A robot vacuum's brush roller, 38 mm across and reaching from x = -80 to 75.5, needs a body that leads its dust into the suction; the datum is the floor under the robot's centre, y points back, and the roller's axis is at y = 10, z = 19. The body floats from 2.2° down to 3.5° up about y = -39.5, z = 26.5, in two 5.25 mm saddles at x = -55 and 27, and passes a floor opening whose front edge is at y = -17.5, z = 21.5. A gearbox bolts on at x = 81.45 with 2.9 mm screws at (y, z) = (8.1, 44.9) and (-16.1, 11), and its 12 mm drive socket enters there; its motor, 28 mm across, lies at (-21.7, 37.3). The roller's other end turns in a loose cap of 20.05 mm radius, which stands inside the body from x = -91.4 to -83.5; to free the drive, roller and cap slide 5.7 mm toward -x, and then come out downward. A soft duct of 54 × 14 joins at y = 31.5, z = 46.5, and a removable guard lies below at z = 6.5, caught at x = ±43. The roller takes 0.12 N m at most; 100,000 a year.

The loads are small and the shape is not, so this is one ABS moulding with walls of about 2.2 mm. A half-round arch of radius 20.2 leaves 1.2 mm round the roller, close enough to keep air moving along the blades. Below the axis the walls open slightly, so that the core draws out.

A riser behind the arch leads up to the mouth for the soft duct. In front, two arms of channel section, 8.4 mm wide, end in 5 mm trunnions. The arms pass above the floor's edge and land on it when the robot is lifted, which ends the downward swing without a further part.

The arch has an outer radius of 22.4 mm, so the motor, 36.6 mm from the roller's axis, just clears it. Two ears take the gearbox's screws, and a 13 mm hole admits the socket.

Ledges in front and brackets behind, at x = ±43, hold the guard without screws. Slides form the gearbox's face and the mouth.

The part in CadQuery (millimetres):

```python
"""Roller housing."""

import math
import cadquery as cq

DRAFT = 0.6  # degrees, on all deep walls
THIN = 2.2
PILOT = 2.3
FLOOR_Z = 21.5
ROLLER_Y = 10
ROLLER_R = 19
ARCH_R = 20.2
ROLLER_STAGES, ROLLER_RISE, ROLLER_CASE_X = ((0.6, 12, 50), (0.8, 17, 28)), 30, 81.5
GUARD_Z = 6.5
GUARD_HOOK_X = 43
MOUTH_Z = 46.5
DECK_PIVOT = (-39.5, 26.5)
DECK_ARMS_X = (-62, 34)
DECK_DROP = 2.2
TRUNNION_D = 5
WELL_FRONT = -17.5


def toward(start, length, angle):
    return start[0] + length * math.cos(math.radians(angle)), start[1] + length * math.sin(math.radians(angle))


def centres(stages):
    """The shafts of a gear train along its line, from the motor's."""
    return [sum(m * (a + b) / 2 for m, a, b in stages[:k]) for k in range(len(stages) + 1)]


ROLLER_SHAFTS = centres(ROLLER_STAGES)
ROLLER_FRAME = cq.Plane(
    origin=(ROLLER_CASE_X, *toward((ROLLER_Y, ROLLER_R), -ROLLER_SHAFTS[2], -ROLLER_RISE)),
    xDir=(0, *toward((0, 0), 1, -ROLLER_RISE)),
    normal=(1, 0, 0),
)

SADDLES = [(x - math.copysign(7, x), DECK_PIVOT[0]) for x in DECK_ARMS_X]
ROLLER_CASE_SCREWS = [(22, 21.5), (18, -20)]


def oblong(x0, x1, y0, y1, r=0):
    sketch = cq.Sketch().push([((x0 + x1) / 2, (y0 + y1) / 2)]).rect(x1 - x0, y1 - y0).reset()
    return sketch.vertices().fillet(r).reset() if r else sketch


def patch(at, wide, high, r=0):
    return oblong(at[0] - wide / 2, at[0] + wide / 2, at[1] - high / 2, at[1] + high / 2, r)


ALONG = {"z": ("XY", 1), "y": ("XZ", -1)}


def prism(outline, start, end, draft=DRAFT, along="z"):
    """The outline at start, narrowing toward end by the draft."""
    plane, way = ALONG[along]
    return (
        cq.Workplane(plane)
        .workplane(offset=start * way)
        .placeSketch(outline)
        .extrude((end - start) * way, taper=draft)
    )


def pin(d, start, end, spot):
    """A round pin along x."""
    return cq.Workplane("YZ", origin=(start, 0, 0)).moveTo(*spot).circle(d / 2).extrude(end - start)


def pilot(d, mouth, depth, spot):
    """Cored hole for a thread-forming screw, with its lead-in."""
    r = (d - 0.1) / 2
    foot, inward = cq.Vector(mouth, *spot), cq.Vector(-1, 0, 0)
    core = cq.Solid.makeCone(r + depth * math.tan(math.radians(DRAFT)), r, depth, foot, inward)
    lead_in = cq.Solid.makeCone(r + 0.45, r, 0.45, foot, inward)
    return cq.Workplane(obj=core).union(cq.Workplane(obj=lead_in))


ROLLER_AXIS = (ROLLER_Y, ROLLER_R)
HOUSING_X = (-100, ROLLER_CASE_X - 0.05)
ROLLER_EARS = [ROLLER_FRAME.toWorldCoords(spot).toTuple()[1:] for spot in ROLLER_CASE_SCREWS]
MOUTH_Y = ROLLER_Y + 21.5
MOUTH = (54, 14)
DECK_ARM_Z = (FLOOR_Z + (WELL_FRONT - DECK_PIVOT[0]) * math.tan(math.radians(DECK_DROP)) + 0.02, DECK_PIVOT[1] + 4)  # they land on the floor's edge when the robot is lifted
LATCH_BAR = 29.45  # from the roller's axis


def arch(r, flare):
    """The housing's section: a half round on walls that open downward."""
    spring = ROLLER_R + 0.3
    chord = math.sqrt(r**2 - 0.3**2)
    return (
        cq.Workplane("YZ", origin=(-110, 0, 0))
        .moveTo(ROLLER_Y - r - flare, 0)
        .lineTo(ROLLER_Y - r, spring)
        .lineTo(ROLLER_Y - chord, spring)
        .threePointArc((ROLLER_Y, ROLLER_R + r), (ROLLER_Y + chord, spring))
        .lineTo(ROLLER_Y + r, spring)
        .lineTo(ROLLER_Y + r + flare, 0)
        .close()
    )


def roller_room():
    return (
        arch(ARCH_R, 0.22)
        .extrude(220)
        .intersect(prism(oblong(HOUSING_X[0] + 2, HOUSING_X[1] - 2.3, -40, 60), 0, 60, 0.55))
        .union(prism(patch((0, ROLLER_Y + 10), MOUTH[0] + 0.6, 19), ROLLER_R + 1, MOUTH_Z + MOUTH[1] / 2))
    )


x0, x1 = HOUSING_X
half = math.sqrt((ARCH_R + THIN) ** 2 - (FLOOR_Z - ROLLER_R) ** 2)
plan = oblong(x0, x1 + 2, ROLLER_Y - half, ROLLER_Y + half)
(top_y, top_z), (low_y, low_z) = ROLLER_EARS

housing = (
    prism(oblong(x0, x1 + 2, -40, 60), FLOOR_Z, 60)
    .intersect(pin(2 * (ARCH_R + THIN), -110, 110, ROLLER_AXIS))
    .union(prism(plan, FLOOR_Z, GUARD_Z))
    # riser and mouth toward the bin
    .union(prism(patch((0, ROLLER_Y + 9.8), MOUTH[0] + 5, 23, 2), FLOOR_Z + 6, MOUTH_Z + MOUTH[1] / 2 + THIN))
    .union(prism(patch((0, MOUTH_Z), MOUTH[0] + 4.4, MOUTH[1] + 4.4, 2), ROLLER_Y + 19, MOUTH_Y, DRAFT, "y"))
    # ears for the gearbox
    .union(prism(oblong(x1 - 8.6, x1 + 2, top_y - 3, top_y + 3), ROLLER_R + 15, top_z + 3))
    .union(prism(oblong(x1 - 8.6, x1 + 2, low_y - 3, low_y + 5), FLOOR_Z, GUARD_Z))
    .cut(prism(oblong(x1 - 6.8, x1 - 1.8, low_y - 1.2, low_y + 3.6), FLOOR_Z, low_z + 3, 1))
)

for x, (saddle, y) in zip(DECK_ARMS_X, SADDLES):  # two arms of channel section, with trunnions
    housing = (
        housing
        .union(prism(oblong(x - 4.2, x + 4.2, y - 4, ROLLER_Y - 15, 1.5), *DECK_ARM_Z))
        .union(pin(TRUNNION_D, x, saddle + math.copysign(2, saddle - x), DECK_PIVOT))
        .cut(prism(oblong(x - 2, x + 2, y - 1.8, ROLLER_Y - half - 0.5, 0.5), DECK_ARM_Z[0], DECK_ARM_Z[1] - THIN))
    )

for x in (GUARD_HOOK_X, -GUARD_HOOK_X):  # ledges for the guard's hooks in front, brackets for its latches behind
    ledge = (
        cq.Workplane("YZ", origin=(x - 5, 0, 0))
        .polyline([
            (ROLLER_Y - 21, FLOOR_Z),
            (ROLLER_Y - half - 1.1, FLOOR_Z),
            (ROLLER_Y - half - 1, FLOOR_Z - 1),
            (ROLLER_Y - 21, FLOOR_Z - 8),
        ])
        .close()
        .extrude(10)
    )
    housing = (
        housing
        .union(ledge)
        .union(prism(oblong(x - 7.6, x + 7.6, ROLLER_Y + 21, ROLLER_Y + LATCH_BAR + 2.2, 1), FLOOR_Z, FLOOR_Z - 4.5))
        .cut(prism(oblong(x - 5.5, x + 5.5, ROLLER_Y + half + 0.05, ROLLER_Y + LATCH_BAR + 0.05), FLOOR_Z - 4.5, FLOOR_Z))
    )

housing = (
    housing
    .cut(roller_room())
    .cut(prism(oblong(x1, x1 + 5, -40, 60), 0, 70, 0))
    .cut(prism(patch((0, MOUTH_Z), MOUTH[0], MOUTH[1], 1), MOUTH_Y, ROLLER_Y + 17, DRAFT, "y"))
    .cut(pin(13, x1, x1 - 4, ROLLER_AXIS))
)
for ear in ROLLER_EARS:
    housing = housing.cut(pilot(PILOT, x1, 7.8, ear))

result = housing
```
